Each rear corner of our pallet robot stands on a swivel caster. Design the piece that joins it to the frame.

Datum is the swivel axis, x outward, y rearward.
- Caster: top plate 130 (x) by 105 (y), four 11 mm holes on 105 x 80, its top 125 mm above the floor, screwed from below.
- Frame web: 5 mm thick, outer face at x = -97, ending at y = 21. It has slots 20.2 mm long centred at y = -100 and y = 0; their height will suit your piece.
- Welded on top: a 5 mm cross rib at y -114 to -109, and a 5 mm gusset at 45° from (38, -47) to (-30, 21). Both run up to the frame's side girder.
- Welded below: a 2 mm wall at y -116 to -114.

Worst load is 7.2 kN upward, up to 32 mm off the axis in any direction. Wet floors. One left and one right per robot, 800 a year.

The load comes up beside the web, so the seat is first of all a bracket in bending. I take 12 mm S355 plate. If the web alone held it, with the wheel turned outward, 7200 x 129 / (143 x 12² / 6) = 271 MPa in the seat, still below yield. But the 5 mm web would give way: with half the moment going up it and half down, 7200 x 129 / 2 / (143 x 5² / 6) = 779 MPa. So rib and gusset must not be left out: the gusset passes within 7 mm of the axis, and takes the load up to the girder.

The thickness also gives M10 threads more than one diameter of depth, so the caster needs no nuts. They go right through, so one flat plate, turned over, serves both sides.

It is laser cut, then drilled and tapped. Two tabs reach 4 mm into the web's slots and set its height before welding. The front edge runs to y = -122, past rib and wall, to leave room for their welds. The rear inner corner is cut at a slant, because the web ends there. A window between caster and rib saves 0.4 kg. Powder coat follows welding.

The part in CadQuery (millimetres):

```python
"""Caster seat."""

import cadquery as cq

GIRDER_T = 5
SEAT_T = 12
CORNER_Y = 600
CORNER_R = 60
STEP = 22
WAIST_DEPTH = 50
PANEL_Y = CORNER_Y + CORNER_R - STEP
WAIST_Y = PANEL_Y - WAIST_DEPTH
SEAM_X = 228
WEB_END = WAIST_Y - GIRDER_T
CASTER_RIB_Y = 448
TAB = 20
TAB_REACH = 4
CASTER_SEAT_TABS = (-100, 0)
CASTER_X = 325
REAR_CASTER = 562
CASTER_PLATE, CASTER_HOLES = (130, 105, 6), (105, 80)


def make_caster_seat():
    inner, outer, front, back = SEAM_X - CASTER_X, CASTER_PLATE[0] / 2 + 3, CASTER_RIB_Y - 8 - REAR_CASTER, CASTER_PLATE[1] / 2 + 3
    seat = (
        cq.Workplane("XY")
        .polyline([(inner, front), (outer, front), (outer, back), (-outer, back), (inner, WEB_END - REAR_CASTER)])
        .close()
        .extrude(SEAT_T)
        .edges("|Z and (not <X)")
        .fillet(10)
    )
    tabs = (
        cq.Workplane("XY")
        .pushPoints([(inner, y) for y in CASTER_SEAT_TABS])
        .rect(2 * TAB_REACH, TAB)
        .extrude(SEAT_T)
    )
    v0, v1 = front + 22, -back - 2
    window = (
        cq.Workplane("XY")
        .moveTo(-70, v0)
        .lineTo(35, v0)
        .lineTo(35, v1)
        .lineTo(-70, v1)
        .close()
        .extrude(SEAT_T)
        .edges("|Z")
        .fillet(12)
    )
    holes = cq.Workplane("XY").rarray(*CASTER_HOLES, 2, 2).circle(10 / 2).extrude(SEAT_T)
    return seat.union(tabs).cut(window).cut(holes)


result = make_caster_seat()
```
